The pin of a robot's climbing hinge is pressed into the arm and turns in a bush in each of two side cheeks. If the press ever loosened, the pin could creep out sideways. This part goes on one end of the pin to prevent that; the other end is already secured.

- The pin is just under 12 mm across, with an M5 thread 12 mm deep in its end.
- That end stands 0.3 mm proud of the cheek's outer face.
- The bush ends flush with the cheek and is 16 mm across.
- The cheek is rounded to a 19 mm radius about the pin.
- The part turns with the pin through 116° and must not rub in normal use.
- Only side knocks load it.
- One a year, to be removed with a hex key.

Nothing here carries the climb; the cap only has to be too big to follow the pin through the cheek. A plain disc does that. It is laser cut from 3 mm 6061, the same sheet thickness as many flat pieces on such a robot, so it costs next to nothing.

It is 36 mm across. That covers the 16 mm bush with 10 mm to spare all round, so a side knock lands on the cheek as well as on the bush's thin edge, and it still lies 1 mm inside the cheek's rounded end.

A 5.2 mm hole in the middle takes one M5 x 12 screw, which leaves 9 mm of thread in the pin. The disc seats on the pin's end, so the 0.3 mm by which the pin stands proud becomes the running gap. No spacer or shoulder is needed.

CAD program (OpenSCAD, mm):

```openscad
// Hinge cap.

$fn = 96;

BOLT_HOLE = 5.2;
GUSSET = 3;
LUG_EYE = 18;

eps = 0.01;

difference() {
    cylinder(r = LUG_EYE, h = GUSSET);
    translate([0, 0, -eps])
        cylinder(d = BOLT_HOLE, h = GUSSET + 2 * eps);
}
```
